A mapping camera looks down through the belly of a drone and must be kept from the motors' vibration. This part is the platform between the camera and four rubber mounts.

Datum: the camera's centre, x forward.

- Camera: 350 g, 110 x 63 mm in plan. Its lens is 52 mm across, centred at x 7, and points down through the platform.
- Two hook-and-loop straps, 16 mm wide, go round camera and platform at x ±45.
- Rubber mounts, 8 mm across, stand below at x ±26. Each has an M3 stud, with a lock nut 5.5 mm across flats on top. Their place across is yours to choose, up to y ±38.
- The whole must pass an opening of 117 x 86 mm from below, which narrows to 66 mm across between x -9 and 9.
- Flight load: 20 N ultimate, up or down.
- 300 a year.

Four mounts share 20 N, so each takes 5 N. Laser-cut plywood, 3 mm thick, is enough, and the straps grip it without slipping.

The body is 114 x 63 mm: as wide as the camera, so that the straps lie flat against both. A 53 mm hole clears the lens by 0.5 mm all round and leaves 5 mm of wood at each side.

The mounts can't stand under the camera, since their nuts sit on top. I put them at y ±36 on rounded ears 11 mm wide, where a nut's corner clears the camera's side by about 1.3 mm. The ears end at y ±41.5, so the part passes the opening with 1.5 mm to spare all round. They also leave 5.5 mm to the straps. The stud holes are 3.4 mm.

CAD program (CadQuery, mm):

```python
"""Cradle. The camera is strapped on it, lens down. The origin is 18 mm ahead of the camera's centre, and z = 0 is the underside."""

import cadquery as cq

SIDES = (1, -1)
M3_CLEAR = 3.4
PLY = 3
CAMERA = (110, 63, 34)
CAMERA_X = -18
LENS_D = 52
LENS_X = CAMERA_X + 7
CRADLE_L = 114
CRADLE_EAR = 11
BUFFER_X = (CAMERA_X - 26, CAMERA_X + 26)
BUFFER_Y = 36
BUFFERS = [(x, s * BUFFER_Y) for x in BUFFER_X for s in SIDES]

ears = (
    cq.Workplane("XY")
    .pushPoints([(x, 0) for x in BUFFER_X])
    .slot2D(2 * BUFFER_Y + CRADLE_EAR, CRADLE_EAR, 90)
    .extrude(PLY)
)

cradle = (
    cq.Workplane("XY")
    .center(CAMERA_X, 0)
    .rect(CRADLE_L, CAMERA[1])
    .extrude(PLY)
    .edges("|Z")
    .fillet(2)
    .union(ears)
    .faces(">Z")
    .workplane(origin=(0, 0, PLY))
    .pushPoints([(LENS_X, 0)])
    .hole(LENS_D + 1)
    .pushPoints(BUFFERS)
    .hole(M3_CLEAR)
)

result = cradle
```
